- Closes the fixed end of a vacuum interrupter's ceramic envelope and joins it to the copper terminal. 20,000 a year.
- Datum: the cup's outer flat face; depths run into the bottle.
- Ceramic ring: 102 mm outside, 93 mm bore, its end at 11.1 mm with 0.1 mm of filler on it. It is brazed near 800 °C and then shrinks only about 0.3 mm on radius.
- Terminal: a 50 mm head whose shoulder seats at 12.9 mm, over 0.1 mm of filler, with a 45.9 mm spigot beyond it.
- An 88 mm tubular shield stands on the inner floor and needs centring.
- A jacket mould shuts on the outer face at 70 mm diameter.
- 1250 A at 50 Hz passes through the middle.
- The bottle hangs from the terminal: a side push at its far end puts 48 N m on this joint.
- Vacuum inside, air outside.

A magnetic alloy would heat up round 1250 A, so I take 304L and deal with its shrinkage by shape. The rim, 98 across, is bored to a lip 0.8 thick and 5 high that bends as it cools. A 45 degree cone leads into the full wall. The lip stands near the middle of the ceramic's end.

The cup is drawn from 2 mm sheet, trough first and then rim; it is pierced, turned at lip and hole, and nickel-plated so that filler wets it.

The trough is 13 deep and 59 across. Its 3 mm corner leaves a flat floor to 53, so the 50 head seats squarely, and the 46 hole centres the spigot. Outside, the flat runs from 69 to 88, which gives the mould its seat at 70. Inside, the rim's 3 mm corner starts at 88 and centres the shield.

The trough floor is the weak spot. 48 N m is 25 N/mm round the head; over 4.5 mm that bends the floor to between 83 and 166 MPa, near annealed yield, so I would test it.

The model, in build123d:

```python
"""Fixed seal cup."""

from build123d import *

CUP_D, CUP_H, CUP_T, CUP_R = 98, 11, 2, 3
TROUGH_D, TROUGH_DEPTH = 59, 13
LIP_T, LIP_H = 0.8, 5  # the cups' thin lip gives as they shrink more than the ceramic
SPIGOT_D = 46
TROUGH_R, TROUGH_Z = (TROUGH_D + CUP_T) / 2, TROUGH_DEPTH + CUP_T / 2
FIXED_FLOOR = [(SPIGOT_D / 2, TROUGH_Z), (TROUGH_R, TROUGH_Z), (TROUGH_R, CUP_T / 2)]


def drawn_wall(corners, thickness, inside_radius):
    """Half section of a drawn piece, from the corners (r, z) of its middle line."""
    with BuildSketch(Plane.XZ) as section:
        with BuildLine():
            FilletPolyline(*corners, radius=inside_radius + thickness / 2)
        trace(line_width=thickness)
    return section.sketch


def make_drawn_cup(floor):
    """Outer face on z = 0, rim up. The cups ring the conductor, so they are non-magnetic."""
    rim = (CUP_D - CUP_T) / 2
    with BuildPart() as cup:
        revolve(drawn_wall([*floor, (rim, CUP_T / 2), (rim, CUP_H)], CUP_T, CUP_R), Axis.Z)
    return cup.part


drawn_cup = make_drawn_cup(FIXED_FLOOR)

lip, root = CUP_D / 2 - LIP_T, CUP_H - LIP_H
with BuildPart() as cup:
    add(drawn_cup)
    with BuildSketch(Plane.XZ):
        Polygon((lip - CUP_T, root - CUP_T), (lip, root), (lip, CUP_H), (lip - CUP_T, CUP_H), align=None)
    revolve(axis=Axis.Z, mode=Mode.SUBTRACT)

result = cup.part
```
